Wanted: the insulation between coil and iron in the slots of a servo stator, 240,000 pieces a year.

The iron is 90 mm long. Measured from the shaft axis, with the slot's middle as the centre line, each slot lies between two 11 mm teeth whose lines stand 15° to either side. Its floor is at 52.8 mm along the tooth lines and 54.15 mm in the middle, with 0.75 mm corner radii. At 40 mm the tooth tips begin; they close in to a 3 mm opening at 38.2 mm.

A 2.4 mm needle lays the wire through that opening, so the liner must be in place first and leave it free. Beyond each end of the iron the wire runs straight for 4 mm before it bends. The link is 600 V, and we want at least 3 mm of surface path from wire to iron. The winding reaches about 125 °C and is dipped in resin afterwards.

The section is the same along the whole slot, so an extruded profile cut to length is the simplest form, and it has no fold or seam at the corners. PPSU stays stiff well above 125 °C.

The wall is 0.5 mm, which takes little of the slot from the winding. The profile follows the flanks and the floor.

At the mouth it turns in along the tooth tips with lips 3.4 mm long. They cover the iron that the inner turns would touch, and end just short of the 3 mm opening, so the needle still passes. They also hook the liner in the slot while it is wound.

At 98 mm long it stands 4 mm out of the iron at each end. That gives the surface path there with 1 mm to spare and ends just where the wire starts to bend. At the mouth, a wedge set in resin has to close the path.

The part in CadQuery (millimetres):

```python
"""Slot liner."""

import math
import cadquery as cq

STACK = 90
SLOTS = 12
TOOTH_W = 11
SLOT_OPENING, TIP_R, NECK_R, SLOT_R, SLOT_CORNER = 3, 38.2, 40, 54.15, 0.75
TOOTH_ROOT = 52.8  # the floors of the slots stand square to each tooth
HALF_PITCH = 180 / SLOTS
LINER_T, LINER_LIP, LINER_OVERHANG = 0.5, 3.4, 4  # its lips cover the tooth tips; the overhang is the creepage path from wire to iron
LINER_LENGTH = STACK + 2 * LINER_OVERHANG


def slope(angle):
    return math.tan(math.radians(angle))


def polar(r, angle):
    return r * math.cos(math.radians(angle)), r * math.sin(math.radians(angle))


def flank(u, inset=0):
    """Half the width of a slot at u along its middle."""
    return u * slope(HALF_PITCH) - (TOOTH_W / 2 + inset) / math.cos(math.radians(HALF_PITCH))


def slot_floor(inset=0):
    """The two corners (u, v) of half a slot's floor: at the root of the tooth, and beside the middle."""
    x, y, u = TOOTH_ROOT - inset, TOOTH_W / 2 + inset, SLOT_R - inset
    c, s = polar(1, HALF_PITCH)
    return [(x * c + y * s, x * s - y * c), (u, (x - u * c) / s)]


def both_sides(half):
    return [(u, -v) for u, v in half] + half[::-1]


def liner_lip(inset):
    """The corner at the neck of the tooth, inset from the iron, and the way from there along the tooth's tip."""
    lip = cq.Vector(TIP_R - NECK_R, SLOT_OPENING / 2 - flank(NECK_R)).normalized()
    side = cq.Vector(*polar(1, HALF_PITCH))
    return cq.Vector(NECK_R, flank(NECK_R)) + (lip + side) * (inset / lip.cross(side).Length), lip


def liner_points(inset):
    """Corners of one face of the liner: the end of a lip, the neck of the tooth, the floor of the slot."""
    neck, lip = liner_lip(inset)
    middle, _ = liner_lip(LINER_T / 2)
    # the lips are measured along the liner's middle line and end square to it
    end = middle + lip * LINER_LIP + cq.Vector(-lip.y, lip.x) * (inset - LINER_T / 2)
    return both_sides([(p.x, p.y) for p in (end, neck)] + slot_floor(inset))


def round_bends(body, points, radius):
    """Fillet the upright edges at all the points but the ends of the lips."""
    bends = [cq.Vector(u, v, LINER_LENGTH / 2) for u, v in points[1:-1]]
    return (
        body.edges("|Z")
        .filter(lambda e: any((e.Center() - p).Length < 1e-3 for p in bends))
        .fillet(radius)
    )


outside, inside = liner_points(0), liner_points(LINER_T)

liner = cq.Workplane("XY").polyline(outside + inside[::-1]).close().extrude(LINER_LENGTH)
liner = round_bends(liner, outside, SLOT_CORNER)
liner = round_bends(liner, inside, SLOT_CORNER - LINER_T)

result = liner
```
